Please design the cap that closes the oil filler on top of a pump's crankcase. Heights count from the machined top of the filler boss, which is 47 mm across.

The hole starts with a recess 37.8 mm in diameter and 3.5 mm deep for a 33 x 3 mm O-ring. Below it is a 33.5 mm clearance bore down to 7.5 mm, then an M33 x 2 thread, until the hole opens into the case about 18 mm down. The O-ring seals on your part's stem and must not climb out of its recess.

The case warms up in use and must breathe through the cap. Oil splashes from below, and rain and spray come from above. Users open it by hand or with a large spanner. There is no pressure load. Yearly need: 2,000.

Nothing loads this part except a hand, so I mould it in ABS with walls of about 3 mm. The head is a hexagon 50 mm across flats with rounded corners, for a glove or a spanner, under a low dome that sheds water. The dome has no vent, because a hole straight through its top, with nothing over or under it, would let rain and spray into the oil and splashes out. Instead, a 2 mm hole is drilled from under the head, midway between two ribs: it meets the stem 3 mm above the head's lower edge and rises at 45° through the wall into the bore. The boss shuts the hollow from below, so a notch 2 mm wide and 2 mm high is moulded through the head's lower edge, between the same two ribs. The case then breathes through hole, hollow and notch. Water runs out at the notch before it can climb the 5 mm to the hole's inner lip, and oil thrown straight up the bore passes the hole by. A little oil may still creep out that way, so run a pump with this cap and look for it at the notch.

The stem is 17 mm long, which passes the clearance bore and gives about 8 mm of thread. The M33 x 2 thread is turned after moulding, so the mould needs no slides for it and no parting line crosses the O-ring's sealing surface.

The head is cored from below to keep the walls even. Eighteen ribs, each 1.6 mm thick, bridge the hollow. Their lower edges push the O-ring into its recess and hold it there.

The model, in FreeCAD:

```python
"""Filler cap."""

import math

import FreeCAD as App
import Part
from FreeCAD import Vector

M33 = (33, 2, 31)
CAP_FLATS, CAP_HEIGHT, CAP_DOME_D, CAP_DOME, CAP_VENT = 50, 9, 44, 14, 2
CAP_VENT_RISE, CAP_NOTCH = 3, 2  # height at which the vent meets the stem; width and height of the notch
CAP_STEM = 17
CAP_WALL = 3
CAP_RIB = 1.6
CAP_RIBS = 18

ORIGIN, Z = Vector(0, 0, 0), Vector(0, 0, 1)
DRAFT = math.tan(math.radians(1))


def half_section(points):
    """The face to revolve about Z, from (diameter, z) points."""
    corners = [Vector(d / 2, 0, z) for d, z in points]
    return Part.Face(Part.makePolygon([*corners, corners[0]]))


def dome_radius(half_width, drop):
    """Radius of an arc that leaves the axis square and falls by drop over half_width."""
    return (half_width**2 + drop**2) / (2 * drop)


def dome_arc(half_width, top, drop):
    """The arc itself, from the axis at height top."""
    radius = dome_radius(half_width, drop)
    x = half_width / 2
    middle = Vector(x, 0, top - radius + math.sqrt(radius**2 - x**2))
    return Part.Arc(Vector(0, 0, top), middle, Vector(half_width, 0, top - drop)).toShape()


def drafted_bar(start, length, width, top_width, height):
    """A bar along X that stands on the XY plane, with drafted sides."""
    a, b = width / 2, top_width / 2
    section = [(-a, 0), (a, 0), (b, height), (-b, height), (-a, 0)]
    face = Part.Face(Part.makePolygon([Vector(start, y, z) for y, z in section]))
    return face.extrude(Vector(length, 0, 0))


def rounded_hexagon(centres, radius, z):
    """Hexagon with corners on X, rounded about points at distance centres from the axis."""
    arcs = []
    for i in range(6):
        angle = math.radians(60 * i)
        centre = Vector(centres * math.cos(angle), centres * math.sin(angle), z)
        arcs.append(Part.makeCircle(radius, centre, Z, 60 * i - 30, 60 * i + 30))
    edges = []
    for i, arc in enumerate(arcs):
        following = arcs[(i + 1) % 6]
        edges += [arc, Part.makeLine(arc.Vertexes[-1].Point, following.Vertexes[0].Point)]
    return Part.Wire(edges)


def cap_moulding():
    stem, bore, rim, skirt = M33[0] / 2, M33[0] / 2 - CAP_WALL, CAP_DOME_D / 2, CAP_FLATS / 2 - CAP_WALL
    roof = CAP_DOME - CAP_WALL
    outline = [
        (rim, CAP_HEIGHT + 1.5),
        (rim + 0.3, CAP_HEIGHT), (CAP_FLATS / 2 + 0.5, CAP_HEIGHT), (CAP_FLATS * 0.6, CAP_HEIGHT - 2), (CAP_FLATS * 0.6, 0),
        (skirt, 0), (skirt - 0.2, CAP_HEIGHT - 2), (stem + 0.6, CAP_HEIGHT - 1), (stem + 0.4, 0),  # cored from below
        (stem + 0.2, -CAP_STEM), (bore, -CAP_STEM), (bore - 0.3, roof - 1.3),
    ]
    profile = Part.Wire(
        [
            dome_arc(rim, CAP_DOME, CAP_DOME - CAP_HEIGHT - 1.5),
            *Part.makePolygon([Vector(x, 0, z) for x, z in outline]).Edges,
            dome_arc(bore - 0.3, roof, 1.3),
            Part.makeLine(Vector(0, 0, roof), Vector(0, 0, CAP_DOME)),
        ]
    )
    body = Part.Face(profile).revolve(ORIGIN, Z, 360).rotated(ORIGIN, Z, 90)

    # ribs push the O-ring into its recess and keep it there
    rib_height = CAP_HEIGHT - 0.5
    rib = drafted_bar(stem - 0.5, skirt - stem + 1, CAP_RIB, CAP_RIB + 2 * rib_height * DRAFT, rib_height)
    ribs = [rib.rotated(ORIGIN, Z, 10 + i * 360 / CAP_RIBS) for i in range(CAP_RIBS)]

    corner = (CAP_FLATS / 2 + 0.3) * 2 / 3**0.5
    centres = corner - 4 * 2 / 3**0.5
    grip_height = 3 * CAP_DOME
    grip = Part.makeLoft(
        [
            rounded_hexagon(centres, 4, -CAP_STEM),
            rounded_hexagon(centres, 4 - grip_height * DRAFT, grip_height - CAP_STEM),
        ],
        True,
        True,
    )

    # the case breathes through a hole drilled at 45 degrees from under the head, and a notch; both lie on X, midway between two ribs
    under_head, inward = Vector(stem + 0.5 + CAP_VENT_RISE, 0, 0), Vector(-1, 0, 1)
    vent = Part.makeCylinder(CAP_VENT / 2, 11, under_head, inward)  # through the wall, but short of the roof
    vent = vent.rotated(under_head, inward, 90)
    notch = drafted_bar(CAP_FLATS / 2 - 5, 10, CAP_NOTCH, CAP_NOTCH - 2 * CAP_NOTCH * DRAFT, CAP_NOTCH)
    return body.multiFuse(ribs).common(grip).cut(vent).cut(notch)


CAP_THREAD = [(M33[0] - 3, -CAP_STEM), (M33[0], 1.5 - CAP_STEM), (M33[0], 0), (M33[0] + 3, 0)]  # turned, not moulded

thread = half_section([*CAP_THREAD, (M33[0] + 3, -CAP_STEM)]).revolve(ORIGIN, Z, 360)

result = cap_moulding().cut(thread).removeSplitter()
Part.show(result)
```
